A sprung drive wheel slides up and down on four upright posts that hang from a plate under the vehicle. Each post locates in a 40 mm bore in that plate, is drawn up by an M20 screw from above, and guides a sleeve 310 long with lined bushes of 60 bore. The sleeve moves 20 each way from its middle position. The post itself must stop it at the top; a screwed-on washer with an M16 screw stops it at the bottom. The sleeve's mouth is 68 wide and 3 deep before its wiper begins. At worst the tyre pulls with 8.3 kN at floor level, 759 below the post's shoulder, shared by the four. The surroundings are dusty, and 160 posts are needed a year.

Each post carries 8.3 x 759 / 4 = 1.58 kN m at its shoulder. On a 60 mm shaft that is about 75 MPa, modest for C45 under a load that reverses with every start and stop.

The shaft is turned, then ground to 59.8 mm for the bushes, and nickel plated against dust and rust. A 78 x 10 mm collar seats against the plate and is also the upper stop. Below it, 350 mm of shaft gives the 310 mm sleeve its 40 mm of travel.

The bending peaks where shaft meets collar, so that corner has a 4 mm fillet. It grows to just under 68 mm across, which still fits in the sleeve's mouth when the sleeve strikes the collar.

A spigot 8 mm high centres the post and takes the side load off the M20 screw. The lower end tapers over 4 mm, so it enters the bushes without scraping their lining.

CAD program (CadQuery, mm):

```python
"""Guide post. The origin is on top of its collar."""

import cadquery as cq

TRAVEL = 20
GUIDE_D = 60
GUIDE_PLAY = 0.2
GUIDE_COLLAR = (78, 10)
GUIDE_FILLET = 4
GUIDE_SPIGOT = (40, 8)
GUIDE_SLEEVE = (77, 310)
GUIDE_L = GUIDE_COLLAR[1] + GUIDE_SLEEVE[1] + 2 * TRAVEL


def section(profile):
    """Half the section of a round piece from (diameter, height) corners."""
    return cq.Workplane("XZ").polyline([(d / 2, z) for d, z in profile]).close()


GUIDE_SHAFT = GUIDE_D - GUIDE_PLAY
POST_THREADS = (40, 32)
GUIDE_POST_PROFILE = [(0, -GUIDE_L), (GUIDE_D - 3, -GUIDE_L), (GUIDE_SHAFT, 4 - GUIDE_L), (GUIDE_SHAFT, -GUIDE_COLLAR[1]), (GUIDE_COLLAR[0], -GUIDE_COLLAR[1]), (GUIDE_COLLAR[0], 0),
                      (GUIDE_SPIGOT[0] - 0.05, 0), (GUIDE_SPIGOT[0] - 0.05, GUIDE_SPIGOT[1] - 1), (GUIDE_SPIGOT[0] - 2, GUIDE_SPIGOT[1]), (0, GUIDE_SPIGOT[1])]

post = (
    section(GUIDE_POST_PROFILE)
    .revolve(360, (0, 0), (0, 1))
    .edges("%CIRCLE")
    .filter(lambda e: abs(e.Center().z + GUIDE_COLLAR[1]) < 0.01)
    .sort(lambda e: e.radius())[0]
    .fillet(GUIDE_FILLET)
)
post = post.faces(">Z").workplane(origin=(0, 0, 0)).hole(20, POST_THREADS[0])
post = post.faces("<Z").workplane(origin=(0, 0, 0)).hole(16, POST_THREADS[1])

result = post
```
